Each flank of the robot's cabinet is closed by a removable panel that also carries an ultraviolet lamp bay.

Datum: middle of the panel's lower edge, on its outer face. The neighbouring covers leave a gap 245 mm wide. The shoulder's rim is 613 mm up.

The lamp bay is a metal trough, about 2 kg with its tubes. Its mouth is 216 mm wide and runs from 115 to 596 mm up. Flanges 12.5 mm wide along both long sides are bonded to the panel's inner face, which lies 1.5 mm inside the outer one.

Below, a separate 140 mm hook strip is joined inside the edge and drops behind the base cover. Above, two blocks with M4 threads face outward at 88 mm to either side, 605.5 mm up. For a change of tubes the panel tips out about its lower edge, until a wire lanyard between the frame and the top of the lamp bay stops it at 8 degrees.

People see it close up and wipe it with disinfectant. We build 400 a year.

The panel is a flat frame round the lamp bay. I cut it by laser from 1.5 mm 5052-H32, which resists wiping, and powder-coat it once the hook strip is spot-welded on. Square cut edges would be too sharp for hands that wipe along them, so outline and window have a 0.3 mm chamfer on both faces, milled before the hook strip goes on. The two screw holes stay square, as the screws' heads cover them.

It is 243 mm wide, for an even 1 mm seam on either side, and 611.5 mm high, so 1.5 mm stays free under the shoulder.

The window is the bay's mouth, 216 x 481 mm, with 4 mm corners. It leaves upright strips only 13.5 mm wide. Alone they would be floppy, but each is backed along its whole height by the trough's bonded flange, so trough and panel stiffen each other. The bond is made after coating.

The top strip is 15.5 mm high and holds two 5 mm holes. An M4 screw has 1 mm of play there, enough to even out the seams. With the lower edge hooked in, two screws hold the panel, and taking them out lets it tip.

The part in build123d (millimetres):

```python
"""Side panel. It carries the lamp bay: with two screws out it tips 8 degrees outward onto its lanyard, and the tubes draw out at the top.
Drawn in its place on the robot: x points outward and z up, and the brief's datum lies at (204, 0, 250)."""

from build123d import *

SIDES = (-1, 1)
HALF_W = 204
HALF_D = 225  # depth
SKIN = 1.5
SEAM = 1
EDGE_BREAK = 0.3  # for hands that wipe along the cut edges; milled before welding and coating
BASE_TOP = 250
CABINET_TOP = 861.5
SIDE_SEAM = 122
BAY_HALF, BAY_Z = 108, (365, 846)
FRAME_H = 616
TOP_DECK_Z = BASE_TOP + FRAME_H
BLOCK_SCREW_Z = 10.5
PANEL_SCREW_HOLE = 5
SIDE_BLOCK_Y = 88
REAR_BLOCK_X = 50


def facing_side(x):
    """Sketch axes y and z; the normal is +x."""
    return Plane.YZ.offset(x)


def block(xs, ys, zs, mode=Mode.ADD):
    with Locations((sum(xs) / 2, sum(ys) / 2, sum(zs) / 2)):
        Box(*(abs(b - a) for a, b in (xs, ys, zs)), mode=mode)


def bosses(plane, points, d, height, mode=Mode.ADD):
    with BuildSketch(plane) as s:
        with Locations(*points):
            Circle(d / 2)
    extrude(s.sketch, height, dir=plane.z_dir, mode=mode)


def holes(plane, points, d, depth):
    bosses(plane, points, d, depth, Mode.SUBTRACT)


def pads(plane, points, size, r, height, mode=Mode.ADD):
    with BuildSketch(plane) as s:
        with Locations(*points):
            SlotOverall(max(size), min(size), rotation=90 * (size[1] > size[0])) if 2 * r >= min(size) else RectangleRounded(*size, r)
    extrude(s.sketch, height, dir=plane.z_dir, mode=mode)


def windows(plane, points, size, r, depth):
    pads(plane, points, size, r, depth, Mode.SUBTRACT)


SIDE_BLOCKS, REAR_BLOCKS = ([Rot(0, 0, turn) * Pos(reach - SKIN, s * along, TOP_DECK_Z) * Rot(180, 0, 0) for turn in turns for s in SIDES]
                            for turns, reach, along in (((180, 0), HALF_W, SIDE_BLOCK_Y), ((90,), HALF_D, REAR_BLOCK_X)))
BLOCK_SCREW = Pos(SKIN, 0, BLOCK_SCREW_Z) * Rot(0, 90, 0)  # the panel's screw, seen from its block

with BuildPart() as p:
    block((HALF_W - SKIN, HALF_W), (SEAM / 2 - SIDE_SEAM, SIDE_SEAM - SEAM / 2), (BASE_TOP, CABINET_TOP))
    windows(facing_side(HALF_W), [(0, sum(BAY_Z) / 2)], (2 * BAY_HALF, BAY_Z[1] - BAY_Z[0]), 4, -SKIN)
    chamfer(p.edges().group_by(Axis.X)[0] + p.edges().group_by(Axis.X)[-1], EDGE_BREAK)  # before the screw holes, which stay square under the heads
    for b in SIDE_BLOCKS[2:]:
        holes(Plane(b * BLOCK_SCREW), [(0, 0)], PANEL_SCREW_HOLE, -SKIN)

result = p.part
```
